Two of these hang from a bridge and carry a tilting motor cage between them; eight are needed a year. From the tilt axis, the bridge's underside is 100 mm up, with two 4.5 mm holes 26 mm apart and a 5 mm dowel hole midway. A trunnion with a 12 mm neck comes from the cage and runs in a 688 bearing (16 × 5 mm) at the outer side, 179 mm from its partner. On one leg of each pair a rope sector, with an 18 mm bore and four screws M3 on a 32 mm circle, the first 70° up from the handle's direction, sits on the inner face; on the other, a balance block is clamped about 64 mm up. A cable bundle is tied on near 60 mm, and the yaw drive twists the pair with up to 7.3 N m.

One shape serves both legs, so every copy has the sector's features and the opening for block and tie. It is milled from 19 mm aluminium plate, as the leg and its boss are 15.7 mm thick together. The leg itself is 12.7 mm thick and 40 mm wide, which gives the bridge's M4 threads and the 5 mm dowel enough edge to enter.

The 15.99 mm bearing seat is 5 mm deep from the outer face. Behind it a 13.5 mm bore clears the trunnion's neck. On the inner face a 17.9 mm boss, 3 mm high, centres the sector, so its screws need only clamp.

A slot 50 × 20 mm, centred 55 mm above the axis, takes the cable tie on one leg and the balance block's clamp on the other. The slot costs little strength: 7.3 N m over 179 mm is 41 N, which bends the two remaining strips with about 3 MPa.

The part in CadQuery (millimetres):

```python
"""Yoke leg. The tilt axis is its z axis, y points up, and on the leg with the sector x points to the handle.
Its inner face lies on z = 0, with the sector's pilot below it."""

import cadquery as cq

TAPPED = {3: 10, 4: 13, 5: 16, 6: 19}  # depth of blind tapped holes by thread
LEAD_IN = 0.3
PITCH_NEUTRAL = -5
BEARINGS = {"6902": (15, 19.2, 28, 7), "688": (8, 10.6, 16, 5), "6707": (35, 37.8, 44, 5), "F695": (5, 7.6, 13, 4), "F625": (5, 8, 16, 5), "MR95": (5, 6.2, 9, 3)}
PRESS = 0.01
PIN_FIT = 0.02
SEATS = {number: sizes[2] - PRESS for number, sizes in BEARINGS.items()}
SECTOR_BORE = 18
SECTOR_BOLTS = 32
LEG_WIDTH = 40
LEG_DROP = 45
LEG_SCREWS = 26
LEG_DOWEL = 5
BRIDGE_Z = 100
YOKE_PLATE = 12.7
LEG_WINDOW = (50, 20)
PITCH_STOP_ANGLE = 30

LEG_SECTOR_ANGLE = PITCH_STOP_ANGLE + PITCH_NEUTRAL

leg = (
    cq.Workplane("XY")
    .center(0, (BRIDGE_Z - LEG_DROP) / 2)
    .rect(LEG_WIDTH, BRIDGE_Z + LEG_DROP)
    .extrude(YOKE_PLATE)
    .edges("|Z and <Y")
    .fillet(6)
)
window = cq.Workplane("XY").center(0, 55).slot2D(*LEG_WINDOW, 90).extrude(YOKE_PLATE)
pilot = cq.Workplane("XY").circle(SECTOR_BORE / 2 - 0.05).extrude(-3)
leg = leg.cut(window).union(pilot)

leg = leg.faces(">Z").workplane(origin=(0, 0, YOKE_PLATE)).hole(13.5)
leg = (
    leg.faces(">Z")
    .workplane(origin=(0, 0, YOKE_PLATE))
    .cskHole(SEATS["688"], SEATS["688"] + 2 * LEAD_IN, 90, BEARINGS["688"][3])  # for a 688 bearing
)
leg = (
    leg.faces(">Z")
    .workplane(origin=(0, 0, YOKE_PLATE))
    .polarArray(SECTOR_BOLTS / 2, 45 + LEG_SECTOR_ANGLE, 360, 4)
    .hole(3)
)
leg = (
    leg.faces(">Y")
    .workplane(origin=(0, BRIDGE_Z, YOKE_PLATE / 2))
    .pushPoints([(side * LEG_SCREWS / 2, 0) for side in (-1, 1)])
    .hole(4, TAPPED[4])
)
leg = (
    leg.faces(">Y")
    .workplane(origin=(0, BRIDGE_Z, YOKE_PLATE / 2))
    .cskHole(LEG_DOWEL - PIN_FIT, LEG_DOWEL - PIN_FIT + 2 * LEAD_IN, 90, 12)
)

result = leg
```
